A print head on a cross slide gets its power and data through a spiral cord. Something must carry the cord's coils, so that they do not sag onto the eggs below.

- It spans 584 mm between the facing sides of two 2 mm plates, and is held by an M4 x 10 screw through each.
- The coils are 26 mm inside and weigh 64 g. They hang on it and slide along it with every stroke of 300 mm.
- An arm on the carriage pushes the coils. Its 11 mm hole runs along this part and must not touch it.
- Dust, and a damp cloth now and then.
- One a machine, 60 machines a year.

Coils that slide all day want a smooth, round bar, and bright-drawn stainless 304 comes that way. It is sawn to 584 mm and tapped at both ends.

The diameter lies between two limits. The arm's 11 mm hole must stay clear, and an M4 thread needs metal round it. At 8 mm there is 1.5 mm of air all round in the hole, and 2 mm of wall outside the thread.

Rod and cord weigh 0.30 kg together, or 2.9 N. Over 584 mm that sags 5 x 2.9 x 584³ / (384 x 200 000 x 201) = 0.19 mm, so the arm runs free along the whole stroke.

The threads are 12 mm deep. The screws reach 8 mm in past the plates, so they clamp before they bottom.

The model, in CadQuery:

```python
"""Cord rod."""

import cadquery as cq

PITCH = {3: 0.5, 4: 0.7, 5: 0.8, 6: 1, 8: 1.25, 10: 1.5, 16: 2}
TAP_DRILL = {3: 2.5, 4: 3.3, 5: 4.2, 6: 5, 8: 6.8, 16: 14}
THIN = 2
IDLER_COVER_Y = 354
ROD_D = 8
ROD_FROM = -232
ROD_THREAD = 12
ROD_L = IDLER_COVER_Y - THIN - ROD_FROM


def drill(body, face, d, depth):
    """A hole into the middle of the face."""
    return body.faces(face).workplane(origin=(0, 0, 0)).hole(d, depth)


def tap(body, face, m, depth):
    """Blind threads, drilled three pitches deeper."""
    body = drill(body, face, m, depth)
    return drill(body, face, TAP_DRILL[m], depth + 3 * PITCH[m])


ROD_ENDS = ["<Z", ">Z"]

rod = cq.Workplane("XY").circle(ROD_D / 2).extrude(ROD_L)
for end in ROD_ENDS:
    rod = tap(rod, end, 4, ROD_THREAD)

result = rod
```
